Two cross members carry the front deck of a packaging machine and the outfeed conveyor that stands on it. Each spans the 800 mm between the side frames of a welded steel base. Measure x from the middle.

A 12 mm plywood deck lies on top and is held by an M6 screw at x = ±380. The conveyor's feet are held through the deck by an M8 bolt at x = ±192, with the nut below. The conveyor overhangs a long way to the front, so if somebody leans on it the front member sees 2 kN down and the rear one 1.4 kN up, shared equally by its two bolts. The bolts have to stay tight. We build 12 of these members a year.

I start from the bolts. An M8 tightened across a hollow member would squeeze its walls together and then go slack, so each bolt needs a steel sleeve welded through. That asks for 14 mm holes through both walls at ±192. The sleeves are 52 mm long and stand up through 16 mm holes in the deck, level with its top, so that the conveyor's feet bear on steel; plywood in the grip would creep and let the bolts go slack as well. The M6 deck screws need more thread than a tube wall offers, so 14 mm holes in the top wall at ±380 take welded threaded bosses.

The member is 40 x 40 x 4 S235 tube, sawn to 800 mm and drilled. The worst section is at a sleeve. There 1 kN acts 208 mm from the end, 208 N m, and with both 14 mm holes taken out the section modulus is about 4100 mm³. That gives 51 MPa, well inside S235 even before the weld fills the holes. One drilling pattern serves front and rear.

CAD program (CadQuery, mm):

```python
"""Deck rail."""

import cadquery as cq

WIDTH = 880
TUBE = 40
TUBE_WALL = 4
TUBE_R = 5
HALF = TUBE / 2
SPAN = WIDTH - 2 * TUBE
DECK_HOLE_X = 380
SLEEVE_D = {8: 14, 10: 18}
BOSS_D = 14
LUG_X = 192


def both(*values):
    """Each value on both sides of zero."""
    return [side * v for side in (1, -1) for v in values]


def tube(length, w=TUBE, h=TUBE, wall=TUBE_WALL, r=TUBE_R):
    bore = (
        cq.Workplane("XY")
        .box(length, w - 2 * wall, h - 2 * wall)
        .edges("|X")
        .fillet(r - wall)
    )
    return cq.Workplane("XY").box(length, w, h).edges("|X").fillet(r).cut(bore)


part = (
    tube(SPAN)
    .copyWorkplane(cq.Workplane("XY", origin=(0, 0, HALF)))
    .pushPoints([(x, 0) for x in both(DECK_HOLE_X)])
    .hole(BOSS_D, TUBE_WALL)
    .copyWorkplane(cq.Workplane("XY", origin=(0, 0, HALF)))
    .pushPoints([(x, 0) for x in both(LUG_X)])
    .hole(SLEEVE_D[8], TUBE)
)

result = part
```
